- Keeps the inner rings of two 6208 ball bearings apart in a driven wheel hub.
- Shaft: ground to 40.014 mm. The spacer must slip over it by hand.
- Bearings: 40 bore, 80 outside, 18 wide; inner rings about 52 across at their shoulders.
- Housing: a lip 13.8 wide and 74 in bore stands between the outer rings. The outboard bearing sits against it; the inboard one must keep 0.2 of float.
- A locknut clamps both inner rings and the spacer with up to 20 kN.
- It turns with the shaft, in a sealed and greased space.
- 160 a year.

Length is the size that matters here. The lip takes 13.8 mm and the inboard bearing needs 0.2 mm of float, so the spacer is 14 mm long. Both faces must be parallel, or the nut would tilt the rings.

That calls for turning: from hollow bar, parted off and then faced. C45 is ample. The ring measures 48 outside and 40.2 inside. Its end faces are 47 across, but the bearings' bore corners are rounded by at least 1.1 mm, so the inner rings touch them only from 42.2 outward. That leaves 336 mm², and 20 kN makes 59 MPa there; with corners of 2 mm it would be 93 MPa, still far below the 300 MPa or so at which C45 yields.

The bore has about 0.2 mm of play on the ground seat, so it slides on without marking it. The outside stays below the 52 mm of the inner rings, so it presses on them alone and runs well clear of the housing's lip. The outer edges are broken by 0.5 mm. Zinc plating keeps it from rusting in store.

The part in CadQuery (millimetres):

```python
"""Bearing spacer."""

import cadquery as cq

WHEEL_BEARING = (40, 80, 18)
BEARING_Z = (4, 36)
SPACER_D = 48


def make_bearing_spacer():
    length = BEARING_Z[1] - BEARING_Z[0] - WHEEL_BEARING[2]
    return (
        cq.Workplane("XY")
        .circle(SPACER_D / 2)
        .extrude(length)
        .edges("%CIRCLE")
        .chamfer(0.5)
        .faces("<Z")
        .workplane()
        .hole(WHEEL_BEARING[0] + 0.2)
    )


result = make_bearing_spacer()
```
